Each folding arm of a spraying drone hinges on this fixed half, 1,600 a year, which two 8 mm wide clamps with 30 mm bores hold 22 and 70 mm inboard of the plane where the halves butt. From the arm's axis in that plane, a 4 mm pin lies 7 mm outboard and 11 mm below and passes through the arm's tongue, 10 mm wide; a locking ring screws on with M39 x 2 over the last 10 mm, the arm's barrel is 36 mm across, and a wiring bore of 18 mm lies 4 mm above the axis. Lift brings 38 N m at the pin and 40 N m at the outer clamp, and a 2.5 mm dowel in one clamp's top must set the piece at +5, −5, +12 or −12° about the axis, amid spray and grit.

Lift pushes the butt faces together above the pin, so I make that face as tall as the 36 mm barrel allows. With 29 mm from pin to top edge the pin carries 1.3 kN. Two lugs, each 5.95 mm thick, take it at 27 MPa of bearing.

The piece is turned from 6061, then milled for the lugs and drilled. Anodising protects thread and faces from the spray.

The shank is a tube, 29.96 mm outside and 27 mm inside, so the wiring runs through. At the outer clamp 40 N m gives 44 MPa, about 53 with the dowel holes taken out. A 4 mm web behind the butt face carries the 18 mm bore, countersunk for the leads.

Four dowel holes, two at each clamp, let one part serve all four angles. Spreading them over both clamps keeps neighbouring holes apart.

The model, in CadQuery:

```python
"""Hinge root."""

import cadquery as cq

LEAD = 0.5  # lead-in chamfer of bores and spigots
SLIDE = 0.04  # play of a sliding fit, off the shaft
GRIP = 0.02  # interference of the m6 hinge pin, which the locking ring also shuts in
CROSS_LEAD = 1.2  # flare of the mouth between the lugs, to each side
CLAMP_STATIONS = (140, 188)  # two clamps hold each hinge root
CLAMP_T = 8
DOWEL_D = 2.5
TUBE_D = 30
ROOT_BORE = 27
HINGE_R = 210
FOOT_ROLL, SIDE_ROLL = 5, 12  # hinges are turned about the tube: the side arms fold past the booms, the six others alike, past the skid ends
BARREL_D = 36
PIN_D, PIN_X, PIN_Z = 4, 7, -11  # the pin lies below the axis, so lift shuts the joint
TONGUE_Y = 5
LUG_Y = 11
LUG_R = 5.5
LUG_PLAY = 0.05
WAY_D, WAY_Z, WAY_LEAD = 18, 4, 1  # passes the harness and its plugs over countersunk edges
ROOT_END = CLAMP_STATIONS[0] - 6 - HINGE_R
ROOT_SHOULDER = CLAMP_STATIONS[1] + CLAMP_T / 2 - HINGE_R
ROOT_SHOULDER_D, ROOT_WEB = 34, 4
COLLAR_M, COLLAR_PITCH, COLLAR_THREAD = 39, 2, 10  # M39 x 2 on the root: a union nut, whose lip draws the butt faces together
THREAD_LEAD = 0.6 * COLLAR_PITCH
BORE_LEAD = 0.4

# the turned piece, as (along, diameter)
ROOT_STEPS = [
    (ROOT_END + BORE_LEAD, ROOT_BORE),
    (ROOT_END, ROOT_BORE + 2 * BORE_LEAD),
    (ROOT_END, TUBE_D - SLIDE - 2 * LEAD),
    (ROOT_END + LEAD, TUBE_D - SLIDE),
    (ROOT_SHOULDER, TUBE_D - SLIDE),
    (ROOT_SHOULDER, ROOT_SHOULDER_D),
    (-COLLAR_THREAD - (COLLAR_M - ROOT_SHOULDER_D) / 2, ROOT_SHOULDER_D),
    (-COLLAR_THREAD, COLLAR_M),
    (-THREAD_LEAD, COLLAR_M),
    (0, COLLAR_M - 2 * THREAD_LEAD),
    (0, BARREL_D - 2 * SLIDE),
    (PIN_X + LUG_R, BARREL_D - 2 * SLIDE),
    (PIN_X + LUG_R, 0),
    (-ROOT_WEB, 0),
    (-ROOT_WEB, ROOT_BORE),
]
CLOCKING = {SIDE_ROLL: 0, -FOOT_ROLL: 0, -SIDE_ROLL: 1, FOOT_ROLL: 1}  # a dowel hole for each roll: the clamp that it lies in

root = (
    cq.Workplane("XZ")
    .polyline([(a, d / 2) for a, d in ROOT_STEPS])
    .close()
    .revolve(360, (0, 0, 0), (1, 0, 0))
)

# the butt face, all round the two lugs
lugs = (
    cq.Workplane("XZ", origin=(0, 0, PIN_Z))
    .slot2D(2 * PIN_X + 2 * LUG_R, 2 * LUG_R)
    .extrude(LUG_Y, both=True)
    .cut(cq.Workplane().box(4 * BARREL_D, 2 * (TONGUE_Y + LUG_PLAY), 4 * BARREL_D))
)
butt = cq.Workplane().box(BARREL_D, 2 * BARREL_D, 2 * BARREL_D, centered=(False, True, True)).cut(lugs)
root = root.cut(butt)

# a V that leads into the fork
tip = PIN_X + LUG_R
wide = TONGUE_Y + LUG_PLAY + CROSS_LEAD
mouth = (
    cq.Workplane("XY")
    .polyline([(tip - wide, 0), (tip + 1, wide + 1), (tip + 1, -wide - 1)])
    .close()
    .extrude(BARREL_D, both=True)
)
root = root.cut(mouth)

# the way through the web, and the pin hole through both lugs
root = (
    root.copyWorkplane(cq.Workplane("YZ"))
    .pushPoints([(0, WAY_Z)])
    .cskHole(WAY_D, WAY_D + 2 * WAY_LEAD, 90)
    .copyWorkplane(cq.Workplane("ZX", origin=(0, LUG_Y, 0)))
    .pushPoints([(PIN_Z, PIN_X)])
    .cskHole(PIN_D - GRIP, PIN_D + 2 * LEAD, 90)
)

for roll, clamp in CLOCKING.items():
    dowel = (
        cq.Workplane("XY", origin=(CLAMP_STATIONS[clamp] - HINGE_R, 0, 0))
        .circle((DOWEL_D + 0.1) / 2)
        .extrude(TUBE_D)
        .rotate((0, 0, 0), (1, 0, 0), -roll)
    )
    root = root.cut(dowel)

result = root
```
